Users carry a centrifuge's buckets, with or without the bottle, by a folding handle. Sizes are in mm from the line of its two pins.

- The pins are 4 thick and stand out from the bucket's two ears, which are 114 apart over their outsides.
- A full bucket weighs 2.15 kg.
- Raised, the handle must pass over the bottle's cap, which is 62 wide and ends 43 above the pins, and leave room for fingers.
- Folded to either side, it must leave the 98 mm bottle free to lift out. The bucket's rim lies 5 below the pins, and its lugs reach 72.5 from the middle. The rotor's arms begin at 83.5 from the middle, but less than 98 from the rotor's axis they close in along a straight slant, to 22 at 40 from the axis. The bucket swings out between them on trunnions 130 from the axis and 38 below the pins.
- At 4,600 rpm the folded handle turns 92 from the rotor's axis and is pressed toward the rim.
- It is autoclaved at 121 °C with the bucket.
- Four go on each machine, 6,000 a year.

A handle that spins at 4,600 rpm should be light. This one is a strap of 5052-H32 aluminium, 1.5 mm thick, laser-cut flat, rolled at both shoulders and anodised black. It weighs about 9.4 g, so it presses on the rim with 0.0094 × 0.092 × 482² = 201 N.

The strap is 10 mm wide. Folded, its lower edge is 5 mm below the pins, so its crown lies on the rim, which shares that force with the pins. The crown then ends 65.5 mm from the middle, on the lug and inside the rotor's arms.

Shoulders of 50 mm inside radius would pass the arms too closely. Halfway through the bucket's swing, the point of such a shoulder 36.3 mm from the middle toward the hub would come to 130 − √(36.3² + 43²) = 73.7 mm from the rotor's axis. The arm begins there at 22 + 33.7 × 61.5 / 58 = 57.8 mm, and the shoulder would reach 56.7 mm, which would leave 0.7 mm square to the arm's side. Play at the pins and trunnions and the tolerance of rolling can use that up, and the handle would then rub or hold the bucket back. The shoulders' inside radius is therefore 55 mm. Their closest point, 33 mm from the middle, comes to 130 − √(33² + 43²) = 75.8 mm from the axis, where the arm begins at 22 + 35.8 × 61.5 / 58 = 60.0 mm and the shoulder reaches 9 + √(56.5² − 30.5²) = 56.6 mm. That leaves 3.4 × 58 / √(58² + 61.5²) = 2.3 mm square to the arm's side.

Raised, the crown's inside is 64 mm above the pins, 21 mm over the cap, which is enough for fingers. Shoulders of 55 mm radius clear the cap's sides.

Lifting a full bucket at one point of the crown gives at most 10.5 N × 58 mm / 3.75 mm³ = 162 MPa, below the alloy's yield of about 190. The ends widen to 19 mm eyes round the 4.2 mm holes.

The model, in FreeCAD:

```python
"""Bail."""

import math

import FreeCAD as App
import Part
from FreeCAD import Vector

SHELL_T = 1.5
BUCKET_RIM = 33
BAND_R = 57
EAR_Z = BUCKET_RIM + 5
BAIL_HALF, BAIL_REACH, BAIL_BEND, BAIL_EYE = BAND_R + 0.5, 64, 55, 9.5  # the bend clears the rotor's arms as the bucket swings out


def arch(half, reach, bend):
    """A solid block from y = -12 to reach, with its two far corners rounded."""
    x, y = half - bend, reach - bend
    k = bend * math.sqrt(0.5)
    z = -12
    edges = [
        Part.LineSegment(Vector(-half, -12, z), Vector(half, -12, z)),
        Part.LineSegment(Vector(half, -12, z), Vector(half, y, z)),
        Part.Arc(Vector(half, y, z), Vector(x + k, y + k, z), Vector(x, reach, z)),
        Part.LineSegment(Vector(x, reach, z), Vector(-x, reach, z)),
        Part.Arc(Vector(-x, reach, z), Vector(-x - k, y + k, z), Vector(-half, y, z)),
        Part.LineSegment(Vector(-half, y, z), Vector(-half, -12, z)),
    ]
    face = Part.Face(Part.Wire([e.toShape() for e in edges]))
    return face.extrude(Vector(0, 0, 24))


t = SHELL_T
strap = arch(BAIL_HALF + t, BAIL_REACH + t, BAIL_BEND + t).cut(
    arch(BAIL_HALF, BAIL_REACH, BAIL_BEND))

# Side view: a round eye that runs into the narrower strap
w = EAR_Z - BUCKET_RIM
y_eye = math.sqrt(BAIL_EYE**2 - w**2)
side = [
    Part.Arc(Vector(-70, y_eye, w), Vector(-70, -BAIL_EYE, 0), Vector(-70, y_eye, -w)),
    Part.LineSegment(Vector(-70, y_eye, -w), Vector(-70, 80, -w)),
    Part.LineSegment(Vector(-70, 80, -w), Vector(-70, 80, w)),
    Part.LineSegment(Vector(-70, 80, w), Vector(-70, y_eye, w)),
]
side_face = Part.Face(Part.Wire([e.toShape() for e in side]))
bail = strap.common(side_face.extrude(Vector(140, 0, 0)))
bail = bail.cut(Part.makeCylinder(2.1, 140, Vector(-70, 0, 0), Vector(1, 0, 0)))

result = bail
Part.show(result)
```
